Survey instruments hang beneath a drone in a cage of two flat plates, held apart by four of these posts.

Datum: the top face of the lower plate.

- The upper plate's underside is 55.5 mm above it. Both plates are 1.5 mm thick, with 3.4 mm holes at the post's axis.
- An M3 screw reaches 6.5 mm into the post through the lower plate, and an M3 stud 5 mm through the upper one. Both are set in medium threadlocker.
- The posts stand at the corners of a rectangle, 118 x 132 mm.
- A camera mount grips one post between 5 and 15 mm up, with a split collar of 6.2 mm bore. All four posts should be alike.
- The instrument weighs up to 2.72 kg: 6.7 N of pull per post, and as much sideways in a hard manoeuvre of 1 g.
- The cage is taken apart now and then, outdoors.
- 240 a year.

The collar fixes the diameter at 6 mm, and using it for all four posts keeps them interchangeable. The loads are small. With both ends held, 6.7 N sideways gives 6.7 x 27.75 = 186 N mm, or about 9 MPa where the post is hollowed by its thread. 6061-T6 is plenty, and doesn't rust.

The post is a length of drawn bar, faced on a lathe to 55.5 mm, with two flats milled at its middle. Its length sets the gap between the plates, so both ends are square to the axis and bear directly on them.

Each end has an M3 thread, 7.5 mm deep, in a hole drilled to 10.5 mm so that the tap has room to run out. The thread leaves 1.5 mm of wall, and lets the cage come apart without loose nuts. Both ends are the same, so a post can't be fitted upside down.

A post round from end to end would give a spanner no hold: a locked screw could turn the post with it, and loosen it from its stud instead. So two flats, 5 mm across and 8 mm long, take a 5 mm spanner. They lie at mid-length, from 23.75 to 31.75 mm up, clear of the collar and both threads, and where a sideways load bends the post least.

The model, in build123d:

```python
"""Payload post."""

import math
from build123d import *

DECK_T = 1.5
M3_DEEP, M3_DRILL = 7.5, 10.5
PAYLOAD_Z = 356
POST_D = 6
FLATS, FLATS_L = 5, 8  # across and along: a spanner holds the post while its screw is undone
BRACE_TOP = 413
BRACE_Z = BRACE_TOP - DECK_T
UP = (Align.CENTER, Align.CENTER, Align.MIN)
CUT = Mode.SUBTRACT


def level(z):
    return Plane.XY.offset(z)


def outline(corners, inset=0):
    """A face through corners (x, y) or (x, y, radius), drawn smaller by inset all round."""
    points = [Vector(c[0], c[1]) for c in corners]
    hand = math.copysign(1, sum(a.cross(b).Z for a, b in zip(points, points[1:] + points[:1])))
    runs = []
    for k, corner in enumerate(corners):
        a, b = (points[k] - points[k - 1]).normalized(), (points[(k + 1) % len(points)] - points[k]).normalized()
        turn = math.atan2(a.cross(b).Z, a.dot(b))
        p = points[k] + Vector(-a.Y - b.Y, a.X + b.X) * (hand * inset / (1 + a.dot(b)))
        if len(corner) == 2:
            runs.append([p])
            continue
        r = max(corner[2] - inset * math.copysign(1, turn * hand), 1)
        leg = r * math.tan(abs(turn) / 2)
        runs.append([p - a * leg, p + (b - a).normalized() * (math.hypot(r, leg) - r), p + b * leg])
    edges = []
    for run, following in zip(runs, runs[1:] + runs[:1]):
        edges += [Edge.make_three_point_arc(*run)] if len(run) == 3 else []
        edges.append(Edge.make_line(run[-1], following[0]))
    return Face(Wire(edges))


def turned(corners, plane=Plane.XY, mode=Mode.ADD, inset=0):
    """A profile of (radius, height) revolved about the plane's normal."""
    with BuildSketch(Plane(plane.origin, plane.x_dir, -plane.y_dir)) as sketch:
        add(outline(corners, inset))
    revolve(sketch.sketch, Axis(plane.origin, plane.z_dir), mode=mode)


def tapped(plane, spots, d, core, deep, drilled):
    """Blind threads that run down from the plane, with the tap drill's hole and point below them."""
    for x, y in spots:
        turned([(0, 0), (d / 2, 0), (d / 2, -deep), (core / 2, -deep), (core / 2, 0.3 * core - drilled), (0, -drilled)], Plane(plane.location * Pos(x, y)), CUT)


def tapped_ends(length):
    for face in (level(length), Plane((0, 0, 0), (1, 0, 0), (0, 0, -1))):
        tapped(face, [(0, 0)], 3, 2.5, M3_DEEP, M3_DRILL)


with BuildPart() as post:
    Cylinder(POST_D / 2, BRACE_Z - PAYLOAD_Z, align=UP)
    with Locations(*((s * (FLATS + POST_D) / 2, 0, (BRACE_Z - PAYLOAD_Z) / 2) for s in (1, -1))):
        Box(POST_D, POST_D, FLATS_L, mode=CUT)
    tapped_ends(BRACE_Z - PAYLOAD_Z)

result = post.part
```
